Above a reader's deck, 197 wide, 366.5 long and 6 thick, the plate chamber needs a dark roof and side walls; the case closes both ends. From the deck's front left top corner, in mm right, back and up, the deck's sides have M3 threads at 28.5, 198.5 and 333.5 back, 3 down. The roof carries a heated canopy on four M3 standoffs at (31.6/91.6,11.5/249.5), their tops 76.5 up, and passes its leads, 16 x 6, at (61.6,148.5). A lens bar is lowered in afterwards: it spans x −1 to 109, y 107.5 to 121.5, with a leg x −1 to 9.5 back to 154.5, from 62 to 80 up. The moving stage reaches x 195.5. Screw heads, 7.6 across, at x 17 and 187, 91.5 up, stand 2.2 out from the front wall in the hood's way as it lifts off. Quantity: 600 a year.

A roof with two walls is a plain U, so it is one 1.5 mm sheet, laser-cut and bent twice. Aluminium keeps it near half a kilo, where steel would be about three times that, and black anodising takes up stray light.

The walls lie against the deck's sides and reach 2 mm below its underside, so light has no straight way in along that joint. Six 3.4 holes take the deck's screws. The right wall's inner face is at x 197, which leaves the stage 1.5 mm. The hood stops 0.5 short of the case at each end so that it can drop in.

The lens bar's opening follows its L shape with 1 mm all round and runs on into the left wall, as the bar reaches 1 mm into it. A 22 x 9 slot passes the leads. Two notches, 10 wide, in the front edge let the hood lift past the screw heads.

The part in OpenSCAD (millimetres):

```openscad
// Hood. x runs right, y back and z up; the deck's front left top corner is at [-102, 1.5, 109.5].

$fn = 96;
eps = 0.01;

M3_FREE = 3.4;

function grid(xs, ys, zs) = [for (x = xs, y = ys, z = zs) [x, y, z]];
function pair(middle, span) = [middle - span / 2, middle + span / 2];

DEPTH = 370;
SHEET = 1.5;
BACK = DEPTH - 0.5;
BEZEL_SCREWS = [for (side = [-1, 1], p = [[95, 23], [85, 201]]) [side * p[0], 0, p[1]]];
NEST_X = -37.5;
NEST_W = 86.2;
PLATE_W = 85.48;
PLATE_X = NEST_X + (PLATE_W - NEST_W) / 2;
SHIFT = [-6, 1];
DECK_X = [-102, 95];
DECK_Y = [SHEET, BACK - SHEET];
DECK_T = 6;
DECK = 109.5;
UNDER_DECK = DECK - DECK_T;
READ_X = PLATE_X + (SHIFT[0] + SHIFT[1]) / 2;
READ_Y = 116;
BAR_END = 7;
BAR_W = 14;
LOWER_BAR_H = 19;
POST_H = 43;
UPPER_BAR_H = 18;
CHANNELS = concat([-97], [for (k = [0:7]) READ_X + 9 * (k - 3.5)]);
POST_X = pair(CHANNELS[0], 9);
POST_Y = [READ_Y - BAR_W / 2, READ_Y + 40];
UPPER_LEFT = CHANNELS[0] - 6;
UPPER_Z = DECK + LOWER_BAR_H + POST_H;
ROOF = 186;
HEATER_Y = 132;
HEATER_L = 252;
LEADS_Y = READ_Y + 34;
LEADS_SLOT = [22, 9];
CANOPY_SCREWS = grid(pair(READ_X, 60), pair(HEATER_Y, HEATER_L - 14), [ROOF]);
HOOD_SCREWS = grid(DECK_X, [30, 200, 335], [DECK - DECK_T / 2]);

// A rectangle between two x and two y, with corner radius r.
module rectangle(xs, ys, r = 0) {
    translate([xs[0] + r, ys[0] + r])
        offset(r = r)
            square([xs[1] - xs[0] - 2 * r, ys[1] - ys[0] - 2 * r]);
}

// Drills from each point along z, tilted about y.
module holes(points, tilt, d, depth) {
    for (p = points)
        translate(p)
            rotate([0, tilt, 0])
                translate([0, 0, -eps])
                    cylinder(d = d, h = depth + 2 * eps);
}

// A flat-bottomed outline with its two upper corners rounded.
module arch(xs, low, high, r) {
    hull() {
        for (x = [xs[0] + r, xs[1] - r])
            translate([x, high - r])
                circle(r);
        rectangle(xs, [low, high - r]);
    }
}

// A sheet of thickness t, bent with inside radius r along a middle line.
module folded(left, right, low, high, t, r, length) {
    linear_extrude(length)
        difference() {
            arch([left - t / 2, right + t / 2], low, high + t / 2, r + t);
            arch([left + t / 2, right - t / 2], low - 1, high - t / 2, r);
        }
}

// A lens bar from above, with its leg running back on the left.
module bar_plan(left) {
    offset(r = -5.5)
        offset(delta = 5.5)
            union() {
                rectangle([left, BAR_END], pair(READ_Y, BAR_W));
                rectangle([left, POST_X[1]], POST_Y);
            }
}

left = DECK_X[0] - SHEET / 2;
right = DECK_X[1] + SHEET / 2;
low = UNDER_DECK - 2;
high = ROOF + SHEET / 2;

difference() {
    translate([0, DECK_Y[1] - 0.5, 0])
        rotate([90, 0, 0])
            folded(left, right, low, high, SHEET, SHEET, DECK_Y[1] - DECK_Y[0] - 1);

    translate([0, 0, UPPER_Z - 1])
        linear_extrude(UPPER_BAR_H) {
            offset(r = 1)
                bar_plan(UPPER_LEFT - 5);
            rectangle(pair(READ_X, LEADS_SLOT[0]), pair(LEADS_Y, LEADS_SLOT[1]), 2);
            for (i = [1, 3])  // it lifts off past their heads
                rectangle(pair(BEZEL_SCREWS[i][0], 10), pair(0, 10), 1);
        }

    holes(CANOPY_SCREWS, 0, M3_FREE, SHEET);
    for (p = HOOD_SCREWS)
        holes([p], 90 * sign(p[0]), M3_FREE, SHEET);
}
```
